Please design the socket that receives a 4.0 mm pin in a sealed solar connector and passes on 15 A.

Distances are behind the tip of the plastic nose. The pin comes in through a 4.2 mm hole and stops with its tip at 10.5 mm. The socket may start no nearer than 3.5 mm, for finger safety, and must overlap the pin by 6 mm. It sits in a chamber 5.1 mm across at 3.2 mm, widening to 5.25 mm at 24.3 mm. A well 6.0 mm across begins at 24.5 mm. A ring spring, 4 mm wide and 0.2 mm thick, 4.2 mm inside when free, will press the socket onto the pin; give it a seat.

A 2.6 mm solid copper wire from the fuse ends at 28.2 mm, and needs a permanent joint. It alone holds the socket, which needs 0.5 mm of free forward movement. Expect warm, damp air and repeated plugging. Yearly need: 50,000.

A socket must conduct and stay springy when warm. Plain copper relaxes, so I use CuCr1Zr, tinned. It is cold headed from wire, which keeps the bore under three diameters deep: 11 mm at 4.05 mm across. Two crossed saw cuts, 0.4 mm wide, then make four beams 10.5 mm long.

The beams are made straight. The ring spring closes their mouth to 3.7 mm, and the pin opens it again. The spring sits on a seat that the heading die steps down from 4.8 to 4.6 mm, 4.2 mm long, with a shoulder behind it.

The four beams together have 4.6 mm², so 15 A gives 3.3 A/mm². Under the spring only 3.3 mm² is left, or 4.5 A/mm², but over no more than the seat's length.

The front lies 4 mm behind the nose's tip and overlaps the pin by 6.5 mm. A 5.8 mm collar stops 0.5 mm short of the well's floor, and the rear barrel is crimped on the wire.

CAD program (build123d, mm):

```python
"""Socket contact. x is its axis and runs forward from the housing's rear face; the nose's tip is at x = 34.5."""

import math
from build123d import *

BASE_L = 12
WELL_FLOOR = 10
NOSE_L = 22.5
FLOAT = 0.5  # between collar and well floor
COLLAR_D, COLLAR_L, EDGE_R = 5.8, 1.2, 0.2
CRIMP_D, CRIMP_L, CRIMP_HOLE_D, CRIMP_HOLE_L = 4.2, 7.8, 2.7, 6.5
CRIMP_FLATS, CRIMP_BORE, CRIMP_DIE_L, CRIMP_GROWTH = 3.6, 2.4, 5, 1.1  # as closed: the wire is squeezed by 15 %
SOCKET_D, SOCKET_BACK = 4.8, 4  # touch-proof, and far enough forward for the partner's pin
SOCKET_BORE_D, SOCKET_BORE_L, SOCKET_LEAD_D, SOCKET_LEAD_L = 4.05, 11, 4.3, 0.3
BEAM_L, BEAM_TIP_D, BEAM_TIP_L, SLIT_W = 10.5, 4.6, 4.2, 0.4
SOCKET_MOUTH_D = 3.7  # as the spring closes the beams; the pin opens them straight again
HOLE_POINT = 118
POINT_SLOPE = 0.5 / math.tan(math.radians(HOLE_POINT / 2))
NOSE_END = BASE_L + NOSE_L
COLLAR_END = WELL_FLOOR - FLOAT
COLLAR_AT = COLLAR_END - COLLAR_L
CRIMP_END = COLLAR_AT - CRIMP_L
SOCKET_END = NOSE_END - SOCKET_BACK
BEAM_ROOT = SOCKET_END - BEAM_L
SPRING_AT = SOCKET_END - BEAM_TIP_L
CLOSING = (SOCKET_BORE_D - SOCKET_MOUTH_D) / (BEAM_L - SOCKET_LEAD_L)  # diameter that the beams lose in each mm


def round_body(stations):
    """A solid about x through the stations (x, diameter); a third figure rounds that corner."""
    with BuildPart() as body:
        with BuildSketch() as section:
            Polygon((stations[0][0], 0), *[(x, d / 2) for x, d, *_ in stations if d], (stations[-1][0], 0), align=None)
            for x, d, *radius in stations:
                if radius:
                    fillet(section.vertices().sort_by_distance((x, d / 2, 0))[0], *radius)
        revolve(axis=Axis.X)
    return body.part


def contact_tail(shank_d):
    """Stations of the crimp barrel and collar."""
    bottom = CRIMP_END + CRIMP_HOLE_L
    return [(bottom + CRIMP_HOLE_D * POINT_SLOPE, 0), (bottom, CRIMP_HOLE_D), (CRIMP_END, CRIMP_HOLE_D), (CRIMP_END, CRIMP_D, EDGE_R),
            (COLLAR_AT, CRIMP_D, EDGE_R), (COLLAR_AT, COLLAR_D, EDGE_R), (COLLAR_END, COLLAR_D), (COLLAR_END, shank_d, EDGE_R)]


def socket_front():
    """Stations of the socket's straight tube: out along the beams, over the spring's seat, and back down the bore."""
    bottom = SOCKET_END - SOCKET_BORE_L
    return [(BEAM_ROOT, SOCKET_D), (SPRING_AT - EDGE_R, SOCKET_D), (SPRING_AT, BEAM_TIP_D), (SOCKET_END, BEAM_TIP_D),
            (SOCKET_END, SOCKET_LEAD_D), (SOCKET_END - SOCKET_LEAD_L, SOCKET_BORE_D), (BEAM_ROOT, SOCKET_BORE_D),
            (bottom, SOCKET_BORE_D), (bottom - SOCKET_BORE_D * POINT_SLOPE, 0)]


def socket_blank(closing=0):
    with BuildPart() as socket:
        add(round_body([*contact_tail(SOCKET_D), *[(x, d - closing * max(x - BEAM_ROOT, 0)) for x, d in socket_front()]]))
        with BuildSketch(Plane.YZ.offset(BEAM_ROOT)):
            Rectangle(COLLAR_D, SLIT_W)
            Rectangle(SLIT_W, COLLAR_D)
        extrude(amount=BEAM_L, mode=Mode.SUBTRACT)
    return socket.part


blank = socket_blank(CLOSING)

with BuildPart() as contact:
    add(blank)
    split(bisect_by=Plane.YZ.offset(CRIMP_END + CRIMP_DIE_L))
    with BuildSketch(Plane.YZ.offset(CRIMP_END - CRIMP_GROWTH)):
        RegularPolygon(CRIMP_FLATS / 2, 6, major_radius=False)
        Circle(CRIMP_BORE / 2, mode=Mode.SUBTRACT)
    extrude(amount=CRIMP_DIE_L + CRIMP_GROWTH)

result = contact.part
```
